Backbone of a robot's head, 300 a year. Datum: middle of the face; x sideways, y up, z outward.

- Screen bosses end at z -12: M3 at (±120, ±65).
- Two tilt arms meet the back at z -15: M4 at (±43.5, 15 ±18).
- M3 fixings: camera (±14, 112), with a 14 mm lens; microphones (±58, -112), lead in the middle; computer (±36, -66 ±32).
- Ear axis at y 15, z -103. At x ±164 each head shell rests on three M4 points on an 80 mm circle, the first upward.
- Midway between those, each ear cover has three snap fingers, 8 wide, outer radius 41.6, which catch behind 3 mm.
- Each ear has a 52 mm speaker, M3 at ±21 square.
- Leads must pass front to back.
- A knock of 35 N sideways on an ear.

Everything in the head hangs on three planes: one behind the screen and one at each ear. A single 3 mm aluminium sheet with two bends makes all three and keeps the ears in place relative to the face. A laser cuts the outline and the large openings; the small holes are drilled in a jig after bending.

The bends are 80 mm wide. A 35 N knock at the ear, 90 mm behind the flat, gives 3.1 N m; on 80 x 3 mm that is about 26 MPa, well within what 5052 takes. The inner bend radius equals the thickness, so the sheet doesn't crack.

Each ear plate is a 94 mm disc with a 46 mm speaker hole, three clinch nuts for the shell and three slots where the ear's fingers catch. Camera, microphones and computer screw into M3 threads tapped in the sheet, which saves loose nuts. Two 40 mm holes and one of 30 mm pass the leads. Above and below, the outline narrows to fit inside the round head.

The part in CadQuery (millimetres):

```python
"""Screen carrier."""

import math
import cadquery as cq

CLEAR = {3: 3.4, 4: 4.5, 5: 5.5, 6: 6.6, 8: 9, 10: 11}  # clearance holes
CLINCH_HOLE = 5.4  # for self-clinching nuts M4


def circle_of(d, count, start=0):
    """Evenly spaced places on a circle of diameter d."""
    return [(d / 2 * math.cos(a), d / 2 * math.sin(a)) for a in (math.radians(start + 360 * k / count) for k in range(count))]


def corners(x, y, at=(0, 0)):
    """Four places, x and y to each side of a middle."""
    return [(at[0] + i * x, at[1] + j * y) for i in (-1, 1) for j in (-1, 1)]


FACE_DROP = 15
FACE_T = 3
EAR_Y = 15
EAR_Z = -103
EAR_SCREW_PCD = 80
FINGER_W = 8
FINGER_T = 3.2
SNAP_BARB = 0.7
CAMERA_Y = 112
MIC_Y = -112
TILT_ARM_X = 38.5
TILT_ARM_T = 10
TILT_ARM_SCREW = 18
PANEL = (282, 168, 6)
LCD_SCREWS, LCD_BOSS = corners(120, 65), 3
CARRIER_T, CARRIER_X, CARRIER_ROOT, CARRIER_EAR_R = 3, 164, 40, 47
CARRIER_Z = -FACE_T - PANEL[2] - LCD_BOSS
CARRIER_BACK = CARRIER_Z - CARRIER_T
CARRIER_EDGE = [(130, 80), (30, 132)], [(130, -80), (68, -124)]  # corners of its upper and lower edge
SPEAKER_HOLE = 46
SPEAKER_SCREWS = corners(21, 21)
PLAYER_Y = -66
PLAYER_SCREWS = corners(36, 32)
CAMERA_SCREW, MIC_SCREW, LENS_D = 14, 58, 14


def pair(x, y=0):
    return [(-x, y), (x, y)]


def drills(plane, d, places, depth):
    """Holes down from a face at each place, to be subtracted."""
    return cq.Workplane(plane).pushPoints(places).circle(d / 2).extrude(-depth)


def ear_face(x, side=1):
    """A face square to the ear's axis, its y up the face."""
    return cq.Plane(origin=(side * x, EAR_Y, EAR_Z), xDir=(0, 0, -side), normal=(side, 0, 0))


FINGER_AZ = 30
EAR_SCREWS = circle_of(EAR_SCREW_PCD, 3, FINGER_AZ + 60)
FINGER_R = (EAR_SCREW_PCD + FINGER_T) / 2
PLAYER_AT = [(x, y + PLAYER_Y) for x, y in PLAYER_SCREWS]
CARRIER_TAPS = PLAYER_AT + pair(CAMERA_SCREW, CAMERA_Y) + pair(MIC_SCREW, MIC_Y)
TILT_ARM_SCREWS = corners(TILT_ARM_X + TILT_ARM_T / 2, TILT_ARM_SCREW, (0, FACE_DROP))


def make_screen_carrier():
    inside, flat = CARRIER_X - CARRIER_T, CARRIER_X - 2 * CARRIER_T - 3

    # bent sheet; the inner radius is one thickness
    carrier = (
        cq.Workplane("XZ", origin=(0, EAR_Y, 0))
        .polyline([
            (-CARRIER_X, EAR_Z), (-CARRIER_X, CARRIER_Z), (CARRIER_X, CARRIER_Z), (CARRIER_X, EAR_Z),
            (inside, EAR_Z), (inside, CARRIER_BACK), (-inside, CARRIER_BACK), (-inside, EAR_Z),
        ])
        .close()
        .extrude(CARRIER_ROOT, both=True)
        .edges("|Y and >>Z[-2]").fillet(CARRIER_T)
        .edges("|Y and >Z").fillet(2 * CARRIER_T)
    )

    upper, lower = CARRIER_EDGE
    edge = [*lower[::-1], (flat, EAR_Y - CARRIER_ROOT), (flat, EAR_Y + CARRIER_ROOT), *upper]
    carrier = carrier.union(
        cq.Workplane("XY", origin=(0, 0, CARRIER_BACK))
        .polyline(edge + [(-x, y) for x, y in edge[::-1]])
        .close()
        .extrude(CARRIER_T)
    )

    for side in (-1, 1):  # ear plates for the speakers and the shells' screws
        face = ear_face(CARRIER_X, side)
        carrier = carrier.union(cq.Workplane(face).circle(CARRIER_EAR_R).extrude(-CARRIER_T))
        slot = FINGER_T + SNAP_BARB + 0.5
        carrier = carrier.cut(  # the ear's fingers catch here
            cq.Workplane(face)
            .polarArray(FINGER_R - slot / 2, FINGER_AZ, 360, 3)
            .rect(slot, FINGER_W + 2)
            .extrude(-CARRIER_T)
            .edges("|X").fillet(0.8)
        )
        for d, places in [(SPEAKER_HOLE, [(0, 0)]), (CLINCH_HOLE, EAR_SCREWS), (3, SPEAKER_SCREWS)]:
            carrier = carrier.cut(drills(face, d, places, CARRIER_T))

    top = cq.Plane(origin=(0, 0, CARRIER_Z), xDir=(1, 0, 0), normal=(0, 0, 1))
    for d, places in [
        (3, CARRIER_TAPS),
        (CLEAR[3], LCD_SCREWS),
        (CLEAR[4], TILT_ARM_SCREWS),
        (LENS_D + 1, [(0, CAMERA_Y)]),
        (10, [(0, MIC_Y)]),
        (30, [(0, -12)]),
        (40, pair(48, 82)),
    ]:
        carrier = carrier.cut(drills(top, d, places, CARRIER_T))
    return carrier


result = make_screen_carrier()
```
